Motor leads leave an aluminium motor shell through a notch with sharp sawn and milled edges. Protect them there and close the notch round them.

The notch is open at the shell's rear end, 16 mm wide and 9 mm deep. The shell is 80 mm inside and 87 mm at the root of its fins, 96 mm over them. A flat end shield closes the rear, with an 80 mm spigot that enters the shell by 1.5 mm. Through the notch go six leads of 2.2 mm in two rows, two thin ones of 1 mm beside them and a sensor ribbon 1 mm thick behind them, about 9 mm wide and 5.7 mm high together. Outside, the leads turn forwards over the shell, where a fin runs up to the middle of the notch's floor. The winding warms the area, and the wheel drive vibrates. One per motor, 1,500 a year.

A soft lining that is trapped by the shield needs no glue or screw, so I mould it in EPDM, which stands warmth and flexing.

The body fills the 16 mm notch and follows the shell's curve, from the bore out to 98 mm diameter, 1 mm above the fins. A body of 92 mm would stand proud of the fin roots but stay within the fins. That is too low: the cut end of the fin at the notch's floor would stand 2 mm above it, bare, where the leads turn forwards and can chafe. The body is 9.3 mm high in a 9 mm notch, so the shield squeezes it by 0.3 mm and holds it still.

Inside the bore a lip, 20 mm wide and 1.2 mm thick, overlaps the notch by 2 mm on each side. The grommet therefore can't be pulled outwards with the leads. The lip is only 7.3 mm high and ends 0.2 mm short of the shield's spigot.

One opening of 11.5 x 6 mm with rounded corners passes all eight leads and the ribbon. They are threaded through before their plugs go on.

The part in CadQuery (millimetres):

```python
"""Lead grommet. Lines the notch in the shell; its lip lies inside the shell's bore.

z runs along the shell's axis from the notch's floor towards the shield; the leads leave towards -y.
"""

import cadquery as cq

FIT = 0.04
MOTOR_D = 96
NOTCH = (16, 9)
GROMMET_D, GROMMET_LIP, GROMMET_HOLE, GROMMET_SQUEEZE = 98, (20, 1.2), (11.5, 6), 0.3  # the body covers the cut end of the fin
STATOR_D = 80
SHIELD_SPIGOT = 1.5


def grommet_hole():
    return (
        cq.Workplane("XZ")
        .center(0, NOTCH[1] / 2)
        .rect(*GROMMET_HOLE)
        .extrude(MOTOR_D)
        .edges("|Y")
        .fillet(1.5)
    )


def ring_piece(wide, bore, d, high):
    below = cq.Workplane("XY").center(0, -MOTOR_D / 2).rect(wide, MOTOR_D).extrude(high)
    return cq.Workplane("XY").circle(d / 2).circle(bore / 2).extrude(high).intersect(below)


(width, height), inside = NOTCH, STATOR_D + FIT
body = ring_piece(width, inside, GROMMET_D, height + GROMMET_SQUEEZE)
lip = ring_piece(GROMMET_LIP[0], inside - 2 * GROMMET_LIP[1], inside, height - SHIELD_SPIGOT - 0.2)
grommet = body.union(lip).cut(grommet_hole())

result = grommet
```
